Hot gas from a breaker's arc chamber blows out through an opening in the wall above the line terminal. A flap has to cover that opening in normal use, give way to the gas, and then lie between the gas and the live terminal screw. Heights start at the terminal pad.
- Wall: moulded plastic, upright, flat over a width of 18 mm, from height 0.3 to 32 mm.
- Opening: 15.5 mm wide, from 15 to 25.5 mm.
- Terminal screw: axis 11.5 mm from the wall, head 13 mm across, its top at 15.6 mm when a 4 mm lug is clamped.
- The gas pressure alone must move the flap, with no hinge or spring to fit.
- Short bursts of arc gas; otherwise -25 to 70 °C. It must insulate.
- One per pole: 300,000 a year.

A sheet that folds is its own hinge, so the flap is a plain rectangle of aramid paper, 0.5 mm thick. The paper insulates, bends under the gas and does not melt in a short burst.

It measures 18 x 31 mm. The width uses the whole flat of the wall and laps the opening by 1.25 mm on each side. Only the part below the opening is glued, about 14.5 mm high. The rest is free.

When gas comes, the free part folds outward along the opening's lower edge, at 15 mm, which is about level with the top of the screw's head. It is 16.5 mm long and the screw's axis is 11.5 mm from the wall, so the paper reaches well past the middle of the head and keeps the stream above it.

With no holes or creases, it is cut from sheet on a steel-rule die, a cheap tool for 300,000 a year.

The part in FreeCAD (millimetres):

```python
"""Vent flap, drawn flat and centred on the origin: x across the wall, y up it.

FACE (the wall's top) and PAD_Z (the terminal pad) are heights from the breaker's back.
"""

import FreeCAD as App
import Part
from FreeCAD import Vector

FACE = 56
BAY_W = 24
BAY_R = 3
PAD_Z = 24
FLAP_T = 0.5
FLAP_W, FLAP_H = BAY_W - 2 * BAY_R, FACE - PAD_Z - 1

piece = Part.makeBox(FLAP_W, FLAP_H, FLAP_T, Vector(-FLAP_W / 2, -FLAP_H / 2, -FLAP_T / 2))
corners = [e for e in piece.Edges if e.BoundBox.ZLength > FLAP_T / 2]
piece = piece.makeFillet(0.5, corners)

result = piece
Part.show(result)
```
